- Three of these stand inside a cabinet door. They guide its upright latch bar, limit its travel, and hold it to the door when someone pries from outside.
- Depths are measured from the door's outer face. The door's inner face is at 3.04 mm.
- The bar lies from 20 to 24.76 mm. It must slide freely by 20 mm, under a spring force of up to 75 N.
- Its slots are upright and 30 mm long overall. They are 11 mm wide at the top and bottom posts and 12.5 mm at the middle one.
- With the door shut, a steel post of the cabinet stands at 36.1 mm.
- The bar has to come off for service.
- Outdoor air, condensation, no lubrication.
- Yearly need: 2,400.

A stepped pin does all three jobs, and a lathe makes it in one chucking.

The 16 mm body runs from the door's inner face to 19.9 mm and keeps the bar at its distance. Then comes a 10 mm neck. In a slot 30 mm long it leaves exactly the 20 mm of travel, so the slot's ends are the stops.

The neck ends at 25.06 mm. A flange nut tightens against its shoulder, not against the bar, which keeps 0.4 mm of play in all. Its flange, 14.2 mm across, spans all three slots; a plain M6 nut, 10 mm across flats, can slip through them and must not be used. The M6 thread is 9 mm long and ends at 34.06 mm, 2 mm short of the cabinet's post.

Prying on the door pulls at the nut. The weakest section is the thread's relief, 4.6 mm across: 16.6 mm² × 205 MPa ≈ 3.4 kN a post before it yields.

Stainless 304 welds to the door and keeps the neck free of rust where the bar rubs. The foot is welded, and the working faces are masked when the door is coated.

The model, in FreeCAD:

```python
"""Guide post."""

import FreeCAD as App
import Part
from FreeCAD import Vector

T = 3.04  # the door's sheet, 11 gauge
PLATE = 4.76
BAR_IN = 20
BAR_PLAY = 0.3
GUIDE_D = 16
GUIDE_NECK = 10
GUIDE_THREAD = 9
GUIDE_NUT_IN = BAR_IN + PLATE + BAR_PLAY


def turned(*profile):
    """Revolves a profile of (radius, length) about the Y axis."""
    points = [Vector(radius, length, 0) for radius, length in profile]
    face = Part.Face(Part.makePolygon(points + points[:1]))
    return face.revolve(Vector(0, 0, 0), Vector(0, 1, 0), 360)


r, neck, seat, end = GUIDE_D / 2, GUIDE_NECK / 2, GUIDE_NUT_IN, GUIDE_NUT_IN + GUIDE_THREAD
stud = [(2.3, seat), (2.3, seat + 1.5), (3, seat + 2.2), (3, end - 0.7), (2.3, end), (0, end)]  # M6
post = turned((0, T), (r, T), (r, BAR_IN - 0.1), (neck, BAR_IN - 0.1), (neck, seat), *stud)

result = post
Part.show(result)
```
